The upper rotor of a toy helicopter hangs from this hub, which sits on the end of a 1 mm steel shaft and must neither slip at 9.3 N mm nor lift off. With zero where the blade axis crosses the shaft, the shaft has a knurled 0.9 mm tip from 2.8 to 6 mm, a bush stands below -5.5 mm, a blade grip rocks at zero on 1.74 mm bearings that end 4.4 mm out, and a stabilizer bar rocks at 8.3 mm on snap-on 1.34 mm bearings that end 3.65 mm out, about an axis 40° anticlockwise from the grip's, seen from above. The grip's upper half is lowered over the hub through a window of 5.4 × 5 mm, and the yearly need is 300,000.

Holding on to so thin a shaft is the hard part. The nylon bore is closed at 6 mm, so the hub stops on the shaft's end, and it is tight, at 0.87 mm, over the last 3 mm. Counting friction alone, at about 21 MPa, that holds 0.15 × 21 × π × 0.9 × 3 × 0.45 = 12 N mm, too close to 9.3.

So a boss at 4.5 mm takes a 1.4 mm set screw in a 1.1 mm pilot. The boss reaches 2.6 mm from the axis and its corners are turned off to that radius, so it passes the grip's window.

The trunnions are moulded on, 1.6 mm thick for the grip and 1.2 mm for the bar, each with 0.14 mm play. The body is 3.6 mm across at both pairs and necked to 2.7 mm between them. Its foot ends at -4.9 mm, 0.6 mm clear of the bush.

The part in CadQuery (millimetres):

```python
"""Upper hub."""

import cadquery as cq

PILOT_D = 1.1
PIN_PRESS = 0.03
HUB_PRESS = 0.08  # the lower hub is tighter on the tube, since nylon swells in room air; it is moisture-conditioned before pressing
BORE_LEAD = 0.15
TUBE_D = 2.2
SHAFT_D = 1
SHAFT_TIP_D = 0.9
LOWER, UPPER = 1, -1  # sense of rotation, seen from above
HUB_D, HUB_NECK_D = 3.6, 2.7
HUB_Z = {LOWER: (-4.4, 10.7), UPPER: (-4.9, 10.6)}
HUB_BORE_TOP = 6  # upper hub
HUB_LAND, HUB_PLAY = 3, 0.05  # each hub is tight over this length only, and slides on below it
HUB_SCREW_Z = 4.5  # a set screw, on the shaft's knurl
HUB_BOSS_D, HUB_BOSS_R = 2.9, 2.6
GRIP_TRUNNION_D = 1.6
BAR_TRUNNION_D = 1.2
GRIP_TRUNNION_R, BAR_TRUNNION_R = 4.3, 2.7
BAR_RISE, BAR_LEAD = 8.3, 50
HUB_SKEW = (90 - BAR_LEAD) / 2  # each pair of trunnions lies this far from the hub's own x axis


def trunnions(hand):
    """Height, direction, reach and diameter of the trunnions for grip and bar."""
    return [(0, hand * HUB_SKEW, GRIP_TRUNNION_R, GRIP_TRUNNION_D), (BAR_RISE, -hand * HUB_SKEW, BAR_TRUNNION_R, BAR_TRUNNION_D)]


def hub_trunnions(hand):
    pins = cq.Workplane()
    for z, angle, reach, diameter in trunnions(hand):
        pin = cq.Workplane("YZ").circle(diameter / 2).extrude(reach, both=True).edges("%CIRCLE").chamfer(0.15)
        pins = pins.add(pin.rotate((0, 0, 0), (0, 0, 1), angle).translate((0, 0, z)))
    return pins.combine()


def hub_bore(hand):
    """It slides over the mast, and is tight only at its upper land."""
    foot = HUB_Z[hand][0]
    mast, tight, top = (TUBE_D, TUBE_D - HUB_PRESS, HUB_Z[LOWER][1]) if hand == LOWER else (SHAFT_D, SHAFT_TIP_D - PIN_PRESS, HUB_BORE_TOP)
    free, land = (mast + HUB_PLAY) / 2, top - HUB_LAND
    return (
        cq.Workplane("XZ")
        .polyline([(0, foot), (free + BORE_LEAD, foot), (free, foot + 0.3), (free, land - 0.3), (tight / 2, land), (tight / 2, top), (0, top)])
        .close()
        .revolve(360, (0, 0, 0), (0, 1, 0))
    )


def hub_boss():
    """The boss of the upper hub's screw; its corners are turned off so that the grip passes over it."""
    return (
        cq.Workplane("YZ")
        .center(0, HUB_SCREW_Z)
        .circle(HUB_BOSS_D / 2)
        .extrude(-HUB_BOSS_R)
        .intersect(cq.Workplane("XY").circle(HUB_BOSS_R).extrude(BAR_RISE))
    )


foot, top = HUB_Z[UPPER]
drum, neck = HUB_D / 2, HUB_NECK_D / 2
pilot = cq.Workplane("YZ").center(0, HUB_SCREW_Z).circle(PILOT_D / 2).extrude(-HUB_BOSS_R)
hub = (
    cq.Workplane("XZ")
    .polyline([(0, foot), (drum - 0.2, foot), (drum - 0.2, foot + 1.2), (neck, foot + 1.5), (neck, -2.2), (drum, -1.6), (drum, 1.6), (neck, 2.2),
               (neck, BAR_RISE - 2.2), (drum, BAR_RISE - 1.8), (drum, top - 0.3), (drum - 0.3, top), (0, top)])
    .close()
    .revolve(360, (0, 0, 0), (0, 1, 0))
    .union(hub_trunnions(UPPER))
    .union(hub_boss())
    .cut(pilot)
    .cut(hub_bore(UPPER))
)

result = hub
```
